Our display robot has a stop switch that staff flip by hand. Design what holds it beside the stand's right rail.

Datum: an M5 bolt, upward into the middle of the rail's underside. The rail is 20 mm wide. The part lies flat under it and points inward, turned 20 degrees from square.

The switch is a toggle with an M6 bush, 9 mm long, and a nut 8 mm across flats and 2 high. Its case, 13.2 x 7.9 mm, hangs below and the lever points up. Leave at least 15 mm between rail and nut for a finger. Allow 20 N down on the lever.

Nothing should stick out on the rail's outer side. One a year, for dry indoor use.

Bolt and switch both sit square to one flat face, so a laser-cut plate is enough: 3 mm aluminium 5052, painted.

The 6.2 mm switch hole is 34 mm from the bolt. Turned by 20 degrees it lies 32 mm from the rail's middle, which leaves about 17 mm between rail and nut. Plate and nut together take 5 mm of the 9 mm bush.

The plate ends 7 mm beyond the bolt and is only 14 mm wide there. Turned, its rounded corner reaches 8.8 mm from the rail's middle and stays hidden under the 10 mm half width. From that end it widens to 32 mm round the switch.

The weak section is at the bolt hole, where the plate is 21.4 mm wide: (21.4 - 5.5) × 3² / 6 = 23.9 mm³. With 20 N at 34 mm it sees 28 MPa, well below the sheet's yield. Two 2.5 mm holes sit in the far corners.

CAD program (build123d, mm):

```python
"""Switch plate. Its origin is the bolt under the right rail."""

from build123d import *

CLEAR = {2: 2.4, 2.2: 2.5, 2.9: 3.2, 3: 3.4, 3.5: 3.9, 4: 4.5, 5: 5.5}
SWITCH_PLATE = 32
SWITCH_T = 3
SWITCH_REACH = 34
CUT = Mode.SUBTRACT


def outline(points, radius=0):
    with BuildSketch(mode=Mode.PRIVATE) as flat:
        with BuildLine():
            Polyline(*points, close=True)
        make_face()
        if radius:
            fillet(flat.vertices(), radius)
    return flat.sketch


def discs(centres, d):
    with BuildSketch(mode=Mode.PRIVATE) as flat:
        with Locations(*centres):
            Circle(d / 2)
    return flat.sketch


def both(half):
    return -half, half


half = SWITCH_PLATE / 2
with BuildPart() as plate:
    with BuildSketch():
        add(outline([(7, -7), (7, 7), (-10, half), (-SWITCH_REACH - half, half), (-SWITCH_REACH - half, -half), (-10, -half)], 1.5))
        Circle(CLEAR[5] / 2, mode=CUT)
        add(discs([(-SWITCH_REACH, 0)], 6.2), mode=CUT)
        add(discs([(-SWITCH_REACH - half + 4, y) for y in both(half - 4)], 2.5), mode=CUT)
    extrude(amount=SWITCH_T)

result = plate.part
```
